- Six stand in the larger folded sheet-steel cable box on a robot's elbow: four in the corners, two half way along the long walls. That makes 1,200 a year.
- They carry the lid, which is held by one M6 screw each; the screw reaches 9 mm below the lid.
- Box: 135 mm high outside, 2 mm sheet, with an inside bend radius of 2 mm along the floor.
- The lid must rest 2 mm above the box's rim, to squeeze its seal evenly.
- The box's corners are open where the sheet was relieved for folding. They have to be welded shut against dust, and these pieces serve as backing for the seam.

A corner seam needs flat metal behind both walls, so the pillar is square bar, not round. At 16 mm it lies against both sheets, backs the weld and leaves ample metal round an M6 thread.

The length sets the lid's height. The pillar starts 4 mm above the box's underside, clear of the bend's inner radius, and ends 2 mm over the 135 mm rim: 135 + 2 − 4 = 133 mm.

The thread is 16 mm deep, so the screw's 9 mm never reach the bottom, even with some coating in the hole.

S235 welds to the thin sheet without preparation. Each piece is one saw cut and one tapped hole, which suits a part needed 1,200 times a year. It is powder coated together with the box, after welding.

CAD program (OpenSCAD, mm):

```openscad
// Long pillar.

$fn = 96;

eps = 0.01;

SHEET = 2;
BEND = 2;
TOP_BOX = [384, 220, 135];
PILLAR = 16;
LID_GAP = 2;

TAP_D = 6;
TAP_DEPTH = 16;

function pillar_length(box) = box[2] + LID_GAP - SHEET - BEND;

module pillar_tap(box) {
    translate([0, 0, pillar_length(box) - TAP_DEPTH])
        cylinder(d = TAP_D, h = TAP_DEPTH + eps);
}

module pillar(box) {
    difference() {
        translate([-PILLAR / 2, -PILLAR / 2, 0])
            cube([PILLAR, PILLAR, pillar_length(box)]);
        pillar_tap(box);
    }
}

pillar(TOP_BOX);
```
